Three 1.7 mm phase wires at 200 V and two 1.2 mm brake wires leave a motor through a milled window in its aluminium frame, and its edges must not cut them. The window measures 6 mm along the motor and 15 mm across, with 2.5 mm corner radii. It starts in a flat seat 29.7 mm from the motor's axis and breaks into a 56 mm bore on that axis. A round board 54.4 mm across already lies inside the bore, so the liner goes in from outside and may stand at most 0.8 mm past the bore's surface. The wires reach 110 °C and tremble with the motor. We need 30,000 a year.

Sharp aluminium, mains voltage and 110 °C call for a rigid insulating liner. Glass-filled, flame-retardant PBT can be moulded with a 0.85 mm wall.

A rim 0.9 mm thick laps the seat by 0.9 mm all round. It covers the outer edge and stops the bush at its depth. The body is 0.05 mm clear of the window on each side. Glue in that gap holds the bush to the frame.

The opening is 4.2 x 13.2 mm at the outside. The five wires side by side need 3 × 1.7 + 2 × 1.2 = 7.5 mm. Its outer edge, where they bend away, is rounded by 0.45 mm.

The inner end follows the bore at a radius of 27.6 mm. It stands at least 0.4 mm proud, so it covers the inner edge too and still clears the board by 0.4 mm. The brake wires bend past the opening's own inner edge. Left square, it could chafe trembling wires, so it is rounded by 0.3 mm. The mould parts under the rim, with 0.6° of draft and no slides: the half that shapes the inner end also shapes its rounding.

The part in CadQuery (millimetres):

```python
"""Window bush. Covers the edges of the frame's window; origin under its rim."""

import cadquery as cq

MOULDED_PLAY = 0.1
PAD_X = 29.7  # from the motor's axis to the flat seat round the window
WINDOW_L = 6
WINDOW_W = 15
WINDOW_R = 2.5
LINING_T, LINING_RIM, LINING_PROUD = 0.9, 0.9, 0.4  # bush in that window
LINING_R = 0.3  # on the opening's inner edge, where the brake wires bend past
STATOR_D = 56
MOULD_DRAFT = 0.6


def window_outline(grow):
    return (
        cq.Sketch()
        .rect(WINDOW_L + 2 * grow, WINDOW_W + 2 * grow)
        .vertices()
        .fillet(WINDOW_R + grow)
        .reset()
    )


def window_opening():
    return (
        cq.Workplane("XY", origin=(0, 0, LINING_T))
        .placeSketch(window_outline(-LINING_T))
        .extrude(-WINDOW_L, taper=MOULD_DRAFT)
    )


plug = (
    cq.Workplane("XY")
    .placeSketch(window_outline(-MOULDED_PLAY / 2))
    .extrude(-WINDOW_L + 2 * LINING_T, taper=MOULD_DRAFT)
)
bush = (
    cq.Workplane("XY")
    .placeSketch(window_outline(LINING_RIM))
    .extrude(LINING_T)
    .union(plug)
    .cut(window_opening())
)
rim_edges = bush.faces(">Z").val().innerWires()[0].Edges()
bush = bush.newObject(rim_edges).fillet(LINING_T / 2)

# its inner end follows the frame's bore
bore = (
    cq.Workplane("YZ", origin=(0, 0, -PAD_X))
    .circle(STATOR_D / 2 - LINING_PROUD)
    .extrude(WINDOW_L, both=True)
)
bush = bush.cut(bore)
inner_edges = bush.edges(
    cq.selectors.BoxSelector(
        (-(WINDOW_L - LINING_T) / 2, -(WINDOW_W - LINING_T) / 2, -WINDOW_L),
        ((WINDOW_L - LINING_T) / 2, (WINDOW_W - LINING_T) / 2, -LINING_T),
        boundingbox=True,
    )
)
bush = inner_edges.fillet(LINING_R)

result = bush
```
